A cable chain 48 mm wide must lie beside a climbing machine's frame beam, not on it. From the frame's centre, the beam's front face covers y = 250 to 290 and has M4 threads at y = 264, x = -265, 15 and 55. The chain's centre line is y = 335. Its fixed links take M4 screws at x = -105, -65 and 215, and the lines are tied down as far as x = 257. Its bend rolls to and fro with the machine's carriage: at the farthest, the chain lies flat as far as x = -373 and the bend reaches x = -451. A corner plate stands up at y = 290 to 298, from x = -300 downward. Chain and lines weigh about 1 kg; the machine works upright and turned to any angle. Design what carries the chain; two are needed a year.

All of the chain hangs outside the beam, so this is a light shelf that reaches 74 mm past the beam's edge. Folded 2 mm aluminium sheet suits 1 kg. A wall 20 mm high along the outer edge stiffens the overhang and stops the chain from sliding off when the frame is turned; it stands 3 mm from the chain.

The floor runs from x = -385 to 260, which is 12 mm past the chain's flat run at its longest and just past the last cable tie. The bend then stands 66 mm beyond the floor, but it curves up and away there and needs no floor under it. A notch clears the corner plate by 4 mm sideways and 8 mm lengthways.

Three 4.5 mm holes take the screws into the beam. Under the chain there is no beam to screw into, and 2 mm of aluminium holds too little M4 thread, so the three holes there are 5.4 mm for pressed-in nuts. All holes and the notch are laser cut in the flat, before the single bend.

CAD program (CadQuery, mm):

```python
"""Right tray."""

import cadquery as cq

CLEAR = {3: 3.4, 4: 4.5, 5: 5.5, 6: 6.6, 8: 9, 10: 11, 12: 13.5, 16: 16.2, 20: 20.5}
CLINCH_HOLE = 5.4  # for a self-clinching nut M4

BEAM_V = 270
BEAM = (40, 80, 4)
BEAM_OUT = BEAM_V + BEAM[0] / 2
CORNER_T = 8
CHAIN_W = 48
CHAIN_PITCH = 40
TRAY_T = 2
CHAIN_BACK_LINKS = 5
DUCT_LINKS = 8
CHAIN_BEND = {-1: (-235, -264), 1: (-285, 335)}  # x and y of the middle of each chain's bend, near mid-travel; 1 is this chain
CHAIN_FIXED_U = [(CHAIN_BACK_LINKS + k) * CHAIN_PITCH for k in (-0.5, 0.5, DUCT_LINKS - 0.5)]  # screws, from the bend
TRAY_SCREWS_U = [CHAIN_BEND[-1][0] + u for u in CHAIN_FIXED_U] + [-345]

u, v = CHAIN_BEND[1]
wall = v + CHAIN_W / 2 + 3 + TRAY_T
radius = 2
bend = radius + TRAY_T

tray = (
    cq.Workplane("YZ", origin=(-385, 0, 0))
    .moveTo(BEAM_V - 18, 0)
    .lineTo(wall - bend, 0)
    .tangentArcPoint((wall, bend), relative=False)
    .lineTo(wall, 20)
    .lineTo(wall - TRAY_T, 20)
    .lineTo(wall - TRAY_T, bend)
    .tangentArcPoint((wall - bend, TRAY_T), relative=False)
    .lineTo(BEAM_V - 18, TRAY_T)
    .close()
    .extrude(645)
)

# clears the corner plate
pocket = (
    cq.Workplane("XY")
    .box(400 - 292, BEAM_OUT + CORNER_T + 4, 100, centered=False)
    .edges("|Z")
    .fillet(4)
    .translate((-400, 0, 0))
)
tray = tray.cut(pocket)

top = cq.Workplane("XY", origin=(0, 0, TRAY_T))
tray = (
    tray.copyWorkplane(top)
    .pushPoints([(-x, -CHAIN_BEND[-1][1]) for x in TRAY_SCREWS_U[:3]])
    .hole(CLEAR[4])
)
tray = (
    tray.copyWorkplane(top)
    .pushPoints([(u + x, v) for x in CHAIN_FIXED_U])
    .hole(CLINCH_HOLE)
)

result = tray
```
